- The last piece of a 200 kg robot: tools are bolted to it, and a reducer turns it.
- Zero is the tool face; distances run back toward the robot. Angles start at one M10 tool thread.
- Tool side, fixed by standard and house practice: Ø180 outside; recess Ø63, 8 mm deep; on a 125 mm circle six M10 every 60° and two Ø10 pin holes at 90° and 270°; the same on 92 mm, with Ø9 pins. Tool screws enter up to 12 mm.
- Reducer's carrier: Ø154, flat face at 24 mm. Twelve M10 screws on a 124 mm circle come forward through it and reach 12 mm past its face.
- The reducer's case, which stands still, is Ø190 and begins at 29 mm.
- Load: centre 300 mm out and 200 mm aside, doubled in a hard stop; 1,960 N m of drive torque.
- Splash water, frequent tool changes, 300 a year.

Screws enter from both sides of a disc only 24 mm thick, on nearly the same circle, and their drilled holes overlap in depth. The carrier's twelve threads therefore sit at 15°, 45° and so on. They stay 15° from every tool thread and pin on the 125 mm circle, or 16 mm between centres.

A hard stop gives 2 · 200 · 9.81 · 0.36 = 1,410 N m. The worst tool screw, on the 92 mm circle, carries 4 · 1,410 / (6 · 0.092) = 10.2 kN, well below the 27 kN preload of an M10. Twelve carrier screws at 27 kN preload and 0.15 friction hold 12 · 27 · 0.15 · 62 = 3,010 N m, so that joint needs no pins.

The rim reaches 3 mm back round the carrier and centres the flange on it, 2 mm clear of the case.

C45 gives threads that last through tool changes. The disc is turned from bar, drilled and reamed on the mill, ground on both pilots and zinc plated against water. The pin holes and both pilots are masked in the bath and oiled instead: 8 µm of zinc on each wall would close a pin hole by 16 µm, more than its whole H7 tolerance of 15 µm.

CAD program (CadQuery, mm):

```python
"""Tool flange. z = 0 is the wrist's centre, 250 mm behind the tool face; the tool face lies at z = -250, and +z runs back toward the robot."""

import math
import cadquery as cq


def polar(r, angle):
    return (r * math.cos(math.radians(angle)), r * math.sin(math.radians(angle)))


def ring(pcd, count, first=0):
    """Spots on a pitch circle, evenly spaced."""
    return [polar(pcd / 2, first + 360 * k / count) for k in range(count)]


FLANGE_REACH = 250
T_OUTPUT = 154
T_FACE = -226
FLANGE_D, FLANGE_BORE, FLANGE_BORE_DEPTH = 180, 63, 8
M10_DRILL, M10_RUNOUT = 8.5, 3.75  # the tapping drill, and its depth beyond the thread
REAM_RUNOUT = 1.5

TOOL_FACE = cq.Workplane(cq.Plane((0, 0, -FLANGE_REACH), (1, 0, 0), (0, 0, -1)))
OUTPUT_FACE = cq.Workplane("XY", origin=(0, 0, T_FACE))

result = (
    cq.Workplane("XZ")
    .polyline([
        (0, T_FACE), (T_OUTPUT / 2, T_FACE), (T_OUTPUT / 2, T_FACE + 3), (FLANGE_D / 2, T_FACE + 3),
        (FLANGE_D / 2, -FLANGE_REACH), (FLANGE_BORE / 2, -FLANGE_REACH),
        (FLANGE_BORE / 2, FLANGE_BORE_DEPTH - FLANGE_REACH), (0, FLANGE_BORE_DEPTH - FLANGE_REACH),
    ])
    .close()
    .revolve(360, (0, 0, 0), (0, 1, 0))
    .faces("<Z or >Z").edges().chamfer(1)
    # tapped holes for the tool
    .copyWorkplane(TOOL_FACE)
    .pushPoints(ring(125, 6) + ring(92, 6))
    .cboreHole(M10_DRILL, 10, 12, 12 + M10_RUNOUT)
    # reamed dowel holes
    .copyWorkplane(TOOL_FACE)
    .pushPoints(ring(125, 2, 90))
    .cboreHole(9.8, 10, 8, 8 + REAM_RUNOUT)
    .copyWorkplane(TOOL_FACE)
    .pushPoints(ring(92, 2, 90))
    .cboreHole(8.8, 9, 8, 8 + REAM_RUNOUT)
    # tapped holes for the output joint's screws
    .copyWorkplane(OUTPUT_FACE)
    .pushPoints(ring(124, 12, 15))
    .cboreHole(M10_DRILL, 10, 15, 15 + M10_RUNOUT)
)
```
